Two small servo motors in a robot's wrist and forearm each hang in a window of the casting. One part, the same for both places, holds the motor and lets the belt be tensioned.

Datum: the motor's shaft, with u along the belt and v across it.
- Motor: 38 mm square, 30 mm pilot 2.5 mm high, four screws M3 x 10 on a 45 mm circle at 45 degrees, through a 5 mm flange.
- Casting: window u ±22, v ±20.5; M4 threads at u ±5.5, v ±25.
- Travel: 1.5 mm each way along u.
- Belt pull 60 N; motor torque up to 1.5 N m.
- The motor is enclosed and sheds its heat mainly through its flange.
- Tightest room, travel included: v ±31.5 near the shaft, narrowing to ±25.5 at u 16 and ending at u 22.5.
- 600 a year.

The plate has to bridge a 41 mm window, hold the motor square and carry its heat away. Aluminium 6061-T6 does all three, and a small flat piece is quickly milled from bar in two set-ups.

It is 5 mm thick, which gives the M3 motor screws their full 5 mm of thread. A 30 mm bore centres the motor. Four slots, 4.5 mm wide, lie over the casting's threads and give 1.5 mm of travel each way.

The plate is 60 mm long across the belt, so it rests on about 9.5 mm of casting at each side of the window. Heat leaves by both ends.

Along the belt it is only 41 mm wide. The outline runs closely round the eight screw places, with rounded corners, because a plain rectangle would hit the pocket's narrowing end as the plate slides.

The model, in CadQuery:

```python
"""Wrist motor plate. Spans the motor's window and leads its heat into the casting on both sides; it slides on four slots to tension the belt of J5 or J6."""

import math
import cadquery as cq

LEAD_IN = 0.6
CLEAR = {4: 4.5}

# The AC servo motor
PILOT_D = 30
CIRCLE = 45
SCREW = 3


def polar(r, angle, at=(0, 0)):
    return (at[0] + r * math.cos(math.radians(angle)), at[1] + r * math.sin(math.radians(angle)))


def ring_of(count, d, at=(0, 0), start=0):
    return [polar(d / 2, start + 360 * k / count, at) for k in range(count)]


def four(u, v, at=(0, 0)):
    return [(at[0] + a * u, at[1] + b * v) for a, b in ((1, 1), (-1, 1), (-1, -1), (1, -1))]


def wrap(circles):
    """The outline of a band laid anticlockwise round circles (u, v, r)."""
    following = circles[1:] + circles[:1]
    normals = [math.degrees(math.atan2(vb - va, ub - ua) - math.acos((ra - rb) / math.hypot(ub - ua, vb - va)))
               for (ua, va, ra), (ub, vb, rb) in zip(circles, following)]
    u, v, r = circles[0]
    outline = cq.Workplane("XY").moveTo(*polar(r, normals[-1], (u, v)))
    for k, (u, v, r) in enumerate(circles):
        came, goes = normals[k - 1], normals[k]
        sweep = (goes - came) % 360
        u_ahead, v_ahead, r_ahead = following[k]
        outline = (outline
                   .threePointArc(polar(r, came + sweep / 2, (u, v)), polar(r, goes, (u, v)))
                   .lineTo(*polar(r_ahead, goes, (u_ahead, v_ahead))))
    return outline.close()


MOTOR_SCREWS = ring_of(4, CIRCLE, start=45)
PLATE_THICK = 5
PLATE_SCREWS = four(5.5, 25)
PLATE_SLIDE = 1.5                          # travel each way that tensions a belt

corners = sorted([*[(*spot, 4.5) for spot in MOTOR_SCREWS], *[(*spot, 5.5) for spot in four(6, 24.5)]],
                 key=lambda circle: math.atan2(circle[1], circle[0]))

wrist_plate = wrap(corners).extrude(PLATE_THICK)

# motor pilot, with its chamfered mouth
wrist_plate = (wrist_plate
               .faces(">Z").workplane(origin=(0, 0, PLATE_THICK)).hole(PILOT_D)
               .faces(">Z").edges(cq.selectors.RadiusNthSelector(-1)).chamfer(LEAD_IN))

# motor screws
wrist_plate = (wrist_plate
               .faces(">Z").workplane(origin=(0, 0, PLATE_THICK))
               .pushPoints(MOTOR_SCREWS).hole(SCREW))

# Slots through the plate, along which it slides to tension a belt
wrist_plate = (wrist_plate
               .faces(">Z").workplane(origin=(0, 0, PLATE_THICK))
               .pushPoints(PLATE_SCREWS).slot2D(2 * PLATE_SLIDE + CLEAR[4], CLEAR[4]).cutThruAll())

result = wrist_plate
```
